The shaft of a drone motor joins rotor bell and propeller and runs in two 5 x 11 x 5 mm ball bearings, whose inner rings must slide on it so that a spring can preload them. Heights from the lower bearing's underside are: bearings at 0 to 5 and 14.5 to 19.5 mm, a 0.5 mm wave spring of 6.8 mm diameter on the upper one, the bell's hub from 24 to 29.5 mm with a 5.47 mm bore, then an 8.5 mm propeller hub and a 6.5 mm M5 locknut. Thrust pulls it upward with up to 40 N against an M3 screw and washer at its lower end; it turns at up to 20,000 rpm, outdoors, and 80,000 a year are required.

Two fits govern this part: sliding in the bearings and tight in the bell. Stainless 420 can be hardened and resists damp, so the shaft is turned, hardened and then ground.

The journal is 4.99 mm, just under the 5 mm bearing bores, so the wave spring can move the inner rings. A 7.5 mm collar from 20 to 24 mm gives the spring its upper face and the bell's hub its stop. The nut then clamps propeller and bell down on that collar.

Above it, the press seat is 5.5 mm, 0.03 mm over the bell's bore. Because the seat is larger than the 5 mm thread, the thread passes through the bore untouched before the press begins.

The top ends at 45.5 mm, 1 mm above the nut, so the locking insert is fully engaged. The lower end is tapped M3, 7.5 mm deep, for the screw that takes the thrust.

CAD program (CadQuery, mm):

```python
"""Shaft, upright along z. The lower bearing's underside is at z = 4, so z is 4 mm more than the heights in the text."""

import cadquery as cq

STATOR_Z = 8.5
STATOR_H = 15
STATOR_TOP = STATOR_Z + STATOR_H
LOWER_BEARING_Z = 4
BOSS_Z = 33.5
ROOF_Z = 28
SHAFT_D, SHAFT_TOP = 5, 49.5                        # M5 x 0.8 propeller shaft
COLLAR_D = 7.5
SHAFT_TAP = 7.5
BELL_SEAT = 5.5
BELL_SEAT_TOP = BOSS_Z - 0.3
JOURNAL_D = 4.99                                    # g6: it slides in the bearings, so that the wave spring preloads them
WAVE_H = 0.5
COLLAR_Z = STATOR_TOP + WAVE_H


def turned(corners):
    """The half section of a round piece, as (radius, z) corners."""
    return cq.Workplane("XZ").polyline(corners).close()


r, journal, low = SHAFT_D / 2, JOURNAL_D / 2, LOWER_BEARING_Z
section = [(1.5, low), (journal - 0.3, low), (journal, low + 0.3), (journal, COLLAR_Z), (COLLAR_D / 2, COLLAR_Z), (COLLAR_D / 2, ROOF_Z),
           (BELL_SEAT / 2, ROOF_Z), (BELL_SEAT / 2, BELL_SEAT_TOP - 0.5), (r, BELL_SEAT_TOP), (r, SHAFT_TOP - 0.5), (r - 0.5, SHAFT_TOP),
           (1, SHAFT_TOP), (0, SHAFT_TOP - 1), (0, low + SHAFT_TAP + 2.75), (1.25, low + SHAFT_TAP + 2), (1.25, low + SHAFT_TAP), (1.5, low + SHAFT_TAP)]
shaft = turned(section).revolve(360, (0, 0, 0), (0, 1, 0))

result = shaft
```
